When a child stalls a toy robot's wheels, this part must let the drive slip, in either direction, at about 0.1 N m; in normal running it passes 0.045 N m. It slides on a hexagon axle 3 mm across flats. Taking the driving gear's face as z = 0, the gear has five teeth 0.9 mm high, between radii of 3 and 4.4 mm, with flanks 58° from the axis. A spring 6.2 mm in outside diameter presses from the other side with 16 N when its end stands at z = 2.9, and gains 3.6 N per millimetre. The housing leaves a radius of 5.6 mm. It runs greased, at up to 120 rpm, and 100,000 are needed a year.

The part is a disc 10 mm across and 2 mm thick, with five face teeth that match the gear's and stand half a pitch from them. Its own 0.9 mm height means that it backs off by the same amount to slip, which raises the spring's force from 16 to about 19 N.

Flanks at 58° from the axis are ramps of 32°. Without friction they would slip at 16 N × 3.7 mm × tan 32° = 37 N mm. Friction on the ramps and on the hexagon more than doubles that, so the slip torque must be tested with the real grease.

I choose acetal, because the teeth ride over each other again and again. The hexagon bore is 3.12 mm across flats, free enough to slide, with a lead-in for assembly. The flat back seats the spring. Symmetrical teeth slip alike both ways, and the disc moulds in a simple tool parted at its widest face.

The part in CadQuery (millimetres):

```python
"""Foot clutch. Here z = 0 is the disc's toothed face, which lies 0.9 mm above the gear's face."""

import math
import cadquery as cq

LEAD_IN = 0.4  # chamfer at the bore's mouth
AXLE_FLATS = 3
FOOT_DOG = (5, 3, 1, 5)
DOG_FLANK = 55


def lead_in(z, way, d):
    """What a chamfer takes from the mouth, at z, of a bore that runs that way."""
    high = LEAD_IN + 0.1
    return cq.Workplane(obj=cq.Solid.makeCone(d / 2 + LEAD_IN, d / 2 + LEAD_IN - high, high, cq.Vector(0, 0, z), cq.Vector(0, 0, way)))


def dog_teeth(dog, z0, way, turn):
    """A ring of face teeth, which ride over each other on overload."""
    outer, inner, high, count = dog
    wide, lean = math.pi * inner / count / 2 - 0.04, high / 2 * math.tan(math.radians(DOG_FLANK))
    long = outer - 0.6 - inner
    spread = long * math.pi / count / 2
    root, tip, top = wide + lean, wide - lean, way * (high - 0.1)
    tooth = (
        cq.Workplane("YZ", origin=(inner, 0, z0))
        .polyline([(-root, 0), (root, 0), (tip, top), (-tip, top)])
        .close()
        .workplane(offset=long)
        .polyline([(-root - spread, 0), (root + spread, 0), (tip + spread, top), (-tip - spread, top)])
        .close()
        .loft(ruled=True)
    )
    return [tooth.rotate((0, 0, 0), (0, 0, 1), 360 * (k + turn) / count) for k in range(count)]


dog = cq.Workplane("XY").circle(FOOT_DOG[0]).extrude(2)
for tooth in dog_teeth(FOOT_DOG, 0, -1, 0.5):
    dog = dog.union(tooth)

bore = cq.Workplane("XY", origin=(0, 0, -1)).polygon(6, 2 * (AXLE_FLATS + 0.12) / math.sqrt(3)).extrude(4)
dog = dog.cut(bore).cut(lead_in(0, 1, AXLE_FLATS + 0.12))

result = dog
```
